A cymbal is held down by a nut that lifts straight off its post when a button is pressed. This is the button, which also grips the thread. The datum is the post's axis; the thumb pushes along x.

- Post: M8 x 1.25 steel. The housing's own hole is 8.4 mm.
- Housing track: x = -16 to 16, 14 mm wide, 18.5 mm high, with 2 mm corner radii.
- On the thumb side the housing ends at x = -18.5. Its opening is 8.6 mm wide and covers the upper half of the track.
- A spring (6.4 mm outside, 4.8 inside) pushes towards the thumb. It is 9 mm long when fitted and bears on the far wall at x = 16. Its force runs from 11 N at rest to 21 N pressed.
- Housing ribs at x = 9, beside the spring, stop the button after 2 mm.
- Released, it must grip the post whatever the play; turning the nut must still adjust it.
- Dry sliding, without grease.
- 20,000 a year.

It slides dry in a plastic housing and on a steel thread, so it is moulded in acetal. The M8 hole is tapped, then a clear hole of 8.6 mm is cut 2 mm towards the thumb. That leaves thread on about 53% of the circle, on the spring's side. At rest the spring draws this half into the post. Pressed by 2 mm, the clear hole lies over the post and the nut lifts off.

The slider is 13.4 mm wide and 18 mm high, so the thread is as long as the track allows. It stops 0.6 mm short of the track's end on the thumb side, so the post stops it and not the housing.

The thumb piece is 8 mm wide and stands 4 mm out of the housing; 2 mm remain when pressed. A 3 mm spigot centres the spring. Pockets leave walls of about 2 mm towards the thumb, for even cooling. The middle needs a core of its own: both holes are cut after moulding, so a plain blank is solid there, about 15 x 13 x 18 mm, and will sink and may hold voids beside the thread. The core goes right through on the post's axis, 6 mm across at its tip and 6.6 mm at its root. That leaves 3 to 6 mm of acetal round it, still more than the walls, so the gate is next to it, on the spigot. The core has only 1 degree of draft, so that the 6.8 mm tap drill still cleans the hole.

The price of a half thread is that a hard upward pull can cam it open against the spring.

The model, in FreeCAD:

```python
"""Release button."""

from math import radians, tan

import FreeCAD as App
import Part
from FreeCAD import Vector

M8 = 8
NUT_L = 37
NUT_WALL = 2
BUTTON_W, BUTTON_TIP = 8, 22.5
SLIDER_W, SLIDER_H, SLIDER_END, SLIDER_CORNER = 13.4, 18, 7, 2
SPIGOT_D, SPIGOT_H = 3, 1.5
PILOT_D = 6  # the moulded hole on the post's axis, at its narrow end
BUTTON_TRAVEL, RELEASE_D, OVERTRAVEL = 2, 8.6, 0.6  # the overtravel lets the spring seat the thread whatever the play
BUTTON_POCKETS = [(-10.8, 5, SLIDER_W, -SLIDER_H / 2), (-18.2, 4.5, BUTTON_W, 0)]  # (middle, length, outside width, mouth)

Z = Vector(0, 0, 1)


def slope(depth, angle):
    return depth * tan(radians(angle))


NUT_END = NUT_L / 2 - NUT_WALL - 0.5


def cored(at, direction, d, depth, draft):
    """A drafted round peg, d across at its tip; it has its root at the point and looks towards the tip."""
    return Part.makeCone(d / 2 + slope(depth, draft), d / 2, depth, at, direction)


def rounded_outline(x, z, length, width, corner):
    """A rectangle with round corners, its middle at x, at height z."""
    dx, dy = length / 2 - corner, width / 2 - corner
    a, b = dx + corner, dy + corner
    return Part.Wire([
        Part.makeCircle(corner, Vector(x + dx, dy, z), Z, 0, 90),
        Part.makeLine(Vector(x + dx, b, z), Vector(x - dx, b, z)),
        Part.makeCircle(corner, Vector(x - dx, dy, z), Z, 90, 180),
        Part.makeLine(Vector(x - a, dy, z), Vector(x - a, -dy, z)),
        Part.makeCircle(corner, Vector(x - dx, -dy, z), Z, 180, 270),
        Part.makeLine(Vector(x - dx, -b, z), Vector(x + dx, -b, z)),
        Part.makeCircle(corner, Vector(x + dx, -dy, z), Z, 270, 360),
        Part.makeLine(Vector(x + a, -dy, z), Vector(x + a, dy, z)),
    ])


def drafted_block(x, z, length, width, corner, height, draft=1):
    """A block with round corners that narrows upwards from z."""
    inset = slope(height, draft)
    root = rounded_outline(x, z, length, width, corner)
    tip = rounded_outline(x, z + height, length - 2 * inset, width - 2 * inset, corner - inset)
    return Part.makeLoft([root, tip], True, True)


machined = True

blocks = []
for start, end, width, both in ((OVERTRAVEL - NUT_END, SLIDER_END, SLIDER_W, True), (-BUTTON_TIP, 0, BUTTON_W, False)):
    block = drafted_block((start + end) / 2, 0, end - start, width, SLIDER_CORNER, SLIDER_H / 2)
    blocks.append(block)
    if both:
        blocks.append(block.mirror(Vector(0, 0, 0), Z))
button = blocks[0].multiFuse(blocks[1:]).removeSplitter()

for x, length, width, mouth in BUTTON_POCKETS:  # cored out
    button = button.cut(
        drafted_block(x, mouth, length, width - 2 * NUT_WALL, 1.5, SLIDER_H / 2 - NUT_WALL - mouth)
    )

# the spring's spigot, which takes the gate
button = button.fuse(cored(Vector(SLIDER_END - 0.5, 0, 0), Vector(1, 0, 0), SPIGOT_D, SPIGOT_H + 0.5, 10))

# cored right through; the small draft keeps the hole inside the 6.8 mm tap drill
button = button.cut(cored(Vector(0, 0, -SLIDER_H / 2), Z, PILOT_D, SLIDER_H, 1))

if machined:  # half an M8 thread, and the clear hole that the button brings over the post
    thread = Part.makeCylinder(M8 / 2, SLIDER_H, Vector(0, 0, -SLIDER_H / 2))
    # the seam goes to the side that the clear hole takes away
    button = button.cut(thread.rotated(Vector(0, 0, 0), Z, 180))
    button = button.cut(Part.makeCylinder(RELEASE_D / 2, SLIDER_H, Vector(-BUTTON_TRAVEL, 0, -SLIDER_H / 2)))

result = button.removeSplitter()
Part.show(result)
```
